Closing a drone's 66 g battery, this lid also guides the pack into the aircraft from the rear and locks it until a thumb frees it. From the ground midway between the rotors, nose toward −y: the case's rim is at z 14.3, with screw posts at (±20.5, −21) and (±20.5, 29); its front wall, from y −39.3 to −38.1, has a slot 12.3 mm wide, open at the top, which the lid must close down to the battery socket's top at z 10.9; and its tail, at y 47.5, has a notch 18.8 mm wide down to z 12.9; cells reach z 13.8 and y 37 and may swell by 8%; the aircraft offers a roof at z 17.3, a front wall at y −35 with an underside at z 14.5 ahead of it, side walls at x ±26.3, ledges inward to x ±25 with tops at z 15.7, and an 18 mm wide slot in the roof from y 39.7 to 44.8. Each year 50,000 are made, and owners open the lock at every charge.

Frequent opening calls for a spring that isn't strained much, so the latch is part of the ABS moulding: a tongue 18 mm wide and 2 mm thick, free from y = 27.

Its barb, 1.6 mm high, enters the roof slot and still bites 1.2 mm when the pack rests on its ledges. Bending it 1.2 mm over about 17 mm strains the root by roughly 1%. Ribs stiffen the lid round that root. The tongue runs on to y = 58, some 10 mm past the tail, as a thumb pad with a ridge to pull by.

Rails 1.2 mm thick reach x = ±26.1 and overlap the ledges by 1.1 mm, with 0.2 mm of play above and below. Their front ends taper and ramp, to find the ledges.

Swollen cells rise by 0.9 mm. The lid's ribs stand 1.3 mm above fresh cells, and the tongue is relieved by 0.6 mm over the cells' end, so it can still be pressed.

The model, in CadQuery:

```python
"""Battery lid. It is screwed to the case, and carries the rails and the latch; ribs stiffen it round the latch's root."""

import math
import cadquery as cq

WALL = 1.2
DRAFT = 1
SEAM_GAP, PLAY = 0.1, 0.2
BELLY_Z = 1
SKIRT_Z = 14.5
SEAM_Z = 21.5
DECK_Z = 29
WAIST_Z = DECK_Z - WALL / 2
SIDE_R = 600
HULL_BELLY = (25.4, 43.8, 10, 58)
HULL_WAIST = (26.3, 48.7, 13, 72)
CHIN_Y = -39.5
CLEAR_D = 2
COUNTERBORE_D = 3.8
SOCKET_D = 6.2
ROOF_Z = 17.3
CASE_Z, CASE_FRONT_Y, BAY_FRONT_Y = SKIRT_Z - PLAY, CHIN_Y + PLAY, -35
RAIL_X, RAIL_Y, RAIL_Z, LID_PLUG_H = 26.1, 30, SKIRT_Z + WALL + PLAY, 1.1
RAIL_RAMP_L = 2.5
RAIL_RAMP_H = 0.6
RAIL_TAPER = 1.2
LID_CHAMFER = 0.8
LID_Z, LID_PLAY = ROOF_Z - PLAY, 0.15
CASE_RIB_YS = (-21, 4, 29)
LID_SCREW_X = 20.5
LID_SCREWS = [(side * LID_SCREW_X, y) for side in (-1, 1) for y in CASE_RIB_YS[::2]]
LATCH_W = 18
LATCH_ROOT_Y = 27
LATCH_END_Y = 58
LATCH_SLIT = 1.2
BARB_Y = 44.5
BARB_H = 1.6
BARB_L = 4.2
LATCH_Z = LID_Z - 2
LATCH_HEEL_Y = 16
LATCH_GRIP_H = 1.5
LATCH_CORNER_R = 3
LID_RIB_X = LATCH_W / 2 + LATCH_SLIT + WALL / 2
CELL_L = 62
CELL_Y = 6
LATCH_RELIEF_Y, LATCH_RELIEF_H = CELL_Y + CELL_L / 2, 0.6  # the pressed latch clears the end of swollen cells
PLUG_Z = 8.6
PLUG_W = 12
PLUG_H = 4.6
FAR = 120


def slab(x0, x1, y0, y1, z0, z1):
    """A box between its faces."""
    size = (abs(x1 - x0), abs(y1 - y0), abs(z1 - z0))
    return cq.Workplane("XY").box(*size, centered=False).translate((min(x0, x1), min(y0, y1), min(z0, z1)))


def post(x, y, d, tip_z, root_z, draft=DRAFT):
    """An upright boss or core pin, d across at its tip and wider at its root."""
    height = root_z - tip_z
    if not draft:
        return cq.Workplane("XY", origin=(x, y, tip_z)).circle(d / 2).extrude(height)
    root_r = d / 2 + height * math.tan(math.radians(draft))
    return cq.Workplane(obj=cq.Solid.makeCone(d / 2, root_r, height, cq.Vector(x, y, tip_z)))


def plan(outline, inset=0.0):
    """An oblong with bowed sides and ends and round corners."""
    half_w, half_l, corner_r, end_r = (size - inset for size in outline)
    side_r, x, y = SIDE_R - inset, half_w, half_l
    for _ in range(30):
        x = half_w - side_r + math.sqrt(side_r**2 - y**2)
        y = half_l - end_r + math.sqrt(end_r**2 - x**2)
    return (
        cq.Sketch()
        .arc((x, -y), (half_w, 0.0), (x, y))
        .arc((x, y), (0.0, half_l), (-x, y))
        .arc((-x, y), (-half_w, 0.0), (-x, -y))
        .arc((-x, -y), (0.0, -half_l), (x, -y))
        .assemble()
        .vertices()
        .fillet(corner_r)
    )


def hull_outline(z):
    """The hull's outline at a height between belly and waist."""
    down = (WAIST_Z - z) / (WAIST_Z - BELLY_Z)
    share = 0.3 * down + 0.7 * down**3
    return tuple(high + (low - high) * share for low, high in zip(HULL_BELLY, HULL_WAIST))


def side_profile(points, half_w):
    """A prism across the lid, from its (y, z) profile."""
    return cq.Workplane("YZ", origin=(-half_w, 0, 0)).polyline(points).close().extrude(2 * half_w)


def lid_rails():
    """Both rails as one plate; their front ends taper and ramp."""
    flank = [(RAIL_X - RAIL_TAPER, -RAIL_Y), (RAIL_X, RAIL_RAMP_L - RAIL_Y), (RAIL_X, RAIL_Y - 1), (RAIL_X - 1, RAIL_Y)]
    ramp = [(-RAIL_Y, RAIL_Z), (RAIL_RAMP_L - RAIL_Y, RAIL_Z), (-RAIL_Y, RAIL_Z + RAIL_RAMP_H)]
    return (
        cq.Workplane("XY", origin=(0, 0, RAIL_Z))
        .polyline(flank + [(-x, y) for x, y in reversed(flank)])
        .close()
        .extrude(LID_Z - RAIL_Z)
        .cut(side_profile(ramp, RAIL_X))
    )


def lid_latch():
    """The latch's spring is thicker than the lid; its end is a finger's pad with a ridge to draw the battery by."""
    grip_z = LID_Z + LATCH_GRIP_H
    spring = [(LATCH_ROOT_Y - 1, LATCH_Z), (LATCH_END_Y, LATCH_Z), (LATCH_END_Y, grip_z), (LATCH_END_Y - WALL, grip_z),
              (LATCH_END_Y - 2 * WALL, LID_Z), (LATCH_ROOT_Y - 1, LID_Z)]
    relief = [(LATCH_ROOT_Y + 1, LATCH_Z), (BARB_Y - BARB_L, LATCH_Z), (LATCH_RELIEF_Y, LATCH_Z + LATCH_RELIEF_H)]
    barb = [(BARB_Y - BARB_L, LID_Z), (BARB_Y, LID_Z), (BARB_Y, LID_Z + BARB_H), (BARB_Y - 0.6, LID_Z + BARB_H)]
    rounded = cq.Workplane("XY").rect(LATCH_W, 2 * LATCH_END_Y).extrude(SEAM_Z).edges("|Z").fillet(LATCH_CORNER_R)
    return (
        side_profile(spring, LATCH_W / 2)
        .cut(side_profile(relief, LATCH_W / 2))
        .intersect(rounded)
        .union(side_profile(barb, LATCH_W / 2 - 1))
    )


plug_z, outline = CASE_Z - LID_PLUG_H, hull_outline(CASE_Z - LID_PLUG_H)
front_y, half, rim_y = BAY_FRONT_Y + PLAY, LATCH_W / 2, CASE_FRONT_Y + WALL + LID_PLAY

room = (
    cq.Workplane("XY", origin=(0, 0, plug_z))
    .placeSketch(plan(outline, 2 * WALL + LID_PLAY))
    .extrude(RAIL_Z - plug_z)
    .intersect(slab(-FAR, FAR, front_y + WALL, FAR, 0, FAR))
)
for y in (LATCH_HEEL_Y, LATCH_ROOT_Y):
    room = room.cut(slab(-FAR, FAR, y - 1.5, y, LATCH_Z, LID_Z))
for k in (-1, 1):
    room = room.cut(slab(k * LID_RIB_X - WALL / 2, k * LID_RIB_X + WALL / 2, LATCH_HEEL_Y, FAR, LATCH_Z, LID_Z))
room = room.cut(slab(-LID_RIB_X, LID_RIB_X, LATCH_HEEL_Y, LATCH_ROOT_Y, LATCH_Z, LID_Z))
for x, y in LID_SCREWS:
    room = room.cut(post(x, y, SOCKET_D, CASE_Z, LID_Z, 0))
    room = room.cut(slab(x, 2 * x, y - SOCKET_D / 2, y + SOCKET_D / 2, CASE_Z, LID_Z))

part = (
    cq.Workplane("XY", origin=(0, 0, plug_z))
    .placeSketch(plan(outline, WALL + LID_PLAY))
    .extrude(LID_Z - plug_z)
    .cut(slab(-FAR, FAR, -FAR, rim_y, 0, FAR))
    .cut(slab(-FAR, FAR, -FAR, front_y, CASE_Z, FAR))
    .faces(">Z")
    .edges("<Y")
    .chamfer(LID_CHAMFER)
    .union(lid_rails())
    .cut(room)
)
# the tongue over the socket
part = part.union(
    slab(LID_PLAY - PLUG_W / 2, PLUG_W / 2 - LID_PLAY, CASE_FRONT_Y + LID_PLAY, rim_y + 0.2, PLUG_Z + PLUG_H / 2 + SEAM_GAP, CASE_Z)
)
part = (
    part.cut(slab(-half - LATCH_SLIT, half + LATCH_SLIT, LATCH_ROOT_Y, FAR, 0, FAR))
    .union(lid_latch())
    .edges("|Z")
    .filter(lambda e: abs(e.Center().y - LATCH_ROOT_Y) < 0.01 and half - 0.1 < abs(e.Center().x) < half + LATCH_SLIT + 0.1)
    .fillet(0.5)
)
for x, y in LID_SCREWS:
    part = part.cut(post(x, y, CLEAR_D, CASE_Z, LID_Z, 0)).cut(post(x, y, COUNTERBORE_D, CASE_Z + WALL, LID_Z))

result = part
```
